An electronics tray of about 1 kg floats on four rubber mounts inside a welded aluminium box, and this part holds two of those mounts off a side wall. Taking the wall's inner face and the box's floor as datum, the mounts are 15 mm across, centred 33.5 mm from the wall and 170 mm apart, and their feet stand 99.5 mm up, each with an M4 stud 6 mm long pointing down. A battery housing below reaches 74.7 mm above the floor and leaves little room for a hand. Bumps of three times gravity put about 15 N on the pair; with two per robot, 400 are made a year.

The load is small: 15 N at 33.5 mm is 0.5 N m, which bends a 196 mm long strip of 1.5 mm sheet with about 7 MPa. So a plain angle in 5052 will do, laser-cut with one fold and welded to the wall, which needs the same alloy family as the box.

The shelf reaches out 42 mm, which puts the whole foot of each mount on metal, since its far side lies at 41 mm. The length leaves 5.5 mm beyond the mounts at each end. The leg is 20 mm deep: enough for a weld along the wall, while its lower edge stays nearly 5 mm above the battery housing. Two holes take pressed-in M4 nuts, so the studs are simply turned in from above.

The model, in OpenSCAD:

```openscad
// Tray ledge. y = 0 is the wall's inner face; z = 0 is the shelf's upper face, 99.5 above the box's floor.

$fn = 96;

SHEET = 1.5;
CLINCH = 5.4;  // M4 self-clinching nuts: shank
HALF = 184;
SET_IN = 2;
TUB_HALF = HALF - SET_IN;
TUB_INSIDE = TUB_HALF - SHEET;
LEDGE = [196, 42, 20];
MOUNTS = [170, 294];
eps = 0.01;

function arc(centre, r, from, to, steps = $fn / 4) =
    [for (i = [0:steps]) let (a = from + (to - from) * i / steps) centre + r * [cos(a), sin(a)]];

// A sheet with one flange down at y = 0, bent with an inner radius of t.
module angle_profile(reach, leg, t) {
    centre = [2 * t, -2 * t];
    polygon(concat(
        [[reach, 0]],
        arc(centre, 2 * t, 90, 180),
        [[0, -leg], [t, -leg]],
        arc(centre, t, 180, 90),
        [[reach, -t]]
    ));
}

module ledge() {
    difference() {
        rotate([90, 0, 90])
            linear_extrude(LEDGE[0], center = true)
                angle_profile(LEDGE[1], LEDGE[2], SHEET);
        for (x = [-1, 1] * MOUNTS[0] / 2)
            translate([x, TUB_INSIDE - MOUNTS[1] / 2, -SHEET - eps])
                cylinder(d = CLINCH, h = SHEET + 2 * eps);
    }
}

ledge();
```
